When a robot's deck rises, a slot opens between its skirt and the fixed band round the body. A loose ring between the two must keep it shut. This part is half the ring, round one end. Measured from the robot's middle and the ground, in mm:
- Band: inner faces at 396 (sides) and 530 (end), with 45 degree corners; top edge at 256, but in each corner a notch 16 wide goes down to 250, for a deck rib. In one corner two screw heads stand 2.2 inward. The tray inside it lies at 202.
- Deck skirt: outer faces at 387 and 521; lower edge at 209, rising by 62.
- Deck ribs cross above the ring, at 253 at their lowest.
- The skirt has two upright slots here, 6.4 wide. Seen from outside the end, one is on the end, 320 to the right of the middle, and one on the left side, 440 from the middle. With the deck lowered, a 6 mm sleeve in them can sink 24 from a height of 242, and rise 5.
- At full height, lap both walls by at least 12.
- No load but its own weight.
- 400 a year.

Fully raised, the deck's skirt ends at 271 mm and the band at 256 mm, so 15 mm stands open. A wall 49 mm high covers that and leaves 34 mm of lap: 18 mm on the band and 16 mm on the skirt. Lowered, it stands on the tray and reaches 251 mm, still 2 mm under the ribs.

The notches in the band's corners, which end at 250 mm, set the height of the holes. With holes 40 mm above its lower edge, the ring would hang at 240 mm and lap the notches by 10 mm, 2 mm too little. So the holes are 42 mm above the lower edge: it hangs at 238 mm and laps the notches by 12 mm. Lowered, the sleeves sit at 244 mm, with 3 mm left to rise in the slots. The pressed-in nuts need about 7 mm from the middle of a hole to the wall's upper edge; a wall 48 mm high would leave 6 mm, and this one leaves 7 mm.

Only 9 mm lies between the two walls. A sheet 1.5 mm thick, with its outer face at 391 mm, leaves 5 mm to the band (2.8 mm at the screw heads) and 2.5 mm to the skirt. The wider gap is on the side where fixed and moving parts must miss each other.

As it carries nothing, DC01 will do: laser-cut and folded at four 45 degree corners. Two such halves are welded into a ring and coated. Each has two 5.4 mm holes for pressed-in M4 nuts, which hold the sleeves that ride in the skirt's slots.

The part in FreeCAD (millimetres):

```python
"""Drop skirt. Its end faces -y, and z counts from its lower edge, which is 202 above the ground when lowered."""

import math
import FreeCAD as App
import Part
from FreeCAD import Vector

SKIN = 2
LEDGE_Z = 200
BAND_W = 796
BAND_L = 1064
BAND_CORNER = 40
DROP_T = 1.5
DROP_IN = 7
DROP_Z = LEDGE_Z + SKIN
DROP_H = 49  # leaves the clinch nuts 7 to the upper edge
HANGER_X = 320
HANGER_Y = 440
HANGER_Z = 242
HANGER_UP = 2  # the holes lie this much above HANGER_Z, so that the raised ring hangs low enough to lap the band's notches
CLINCH_HOLE = 5.4


def band_corners(inset):
    x, y, c = BAND_W / 2 - inset, BAND_L / 2 - inset, BAND_CORNER - inset * (2 - math.sqrt(2))
    return [(-x, c - y), (c - x, -y), (x - c, -y), (x, c - y)]


HANGERS = [
    (Vector(HANGER_X, DROP_IN + DROP_T - BAND_L / 2, HANGER_Z), Vector(0, 1, 0)),
    (Vector(DROP_IN + DROP_T - BAND_W / 2, -HANGER_Y, HANGER_Z), Vector(1, 0, 0)),
]


def half_ring(inset, t, h):
    """The front half of a wall whose outer face stands this far inside the band's outer face."""
    blocks = []
    for face_inset, r in [(inset, 2 * t), (inset + t, t)]:
        corners = band_corners(face_inset)
        path = [(corners[0][0], 0), *corners, (corners[-1][0], 0)]
        points = [Vector(x, y, 0) for x, y in path]
        block = Part.Face(Part.makePolygon(points + points[:1])).extrude(Vector(0, 0, h))
        bends = [e for e in block.Edges if e.BoundBox.ZLength > h / 2 and e.CenterOfMass.y < -1]
        blocks.append(block.makeFillet(r, bends))
    return blocks[0].cut(blocks[1])


skirt = half_ring(DROP_IN, DROP_T, DROP_H)
for hanger, axis in HANGERS:
    start = hanger + Vector(0, 0, HANGER_UP - DROP_Z) - axis * (2 * DROP_T)
    skirt = skirt.cut(Part.makeCylinder(CLINCH_HOLE / 2, 4 * DROP_T, start, axis))

result = skirt
Part.show(result)
```
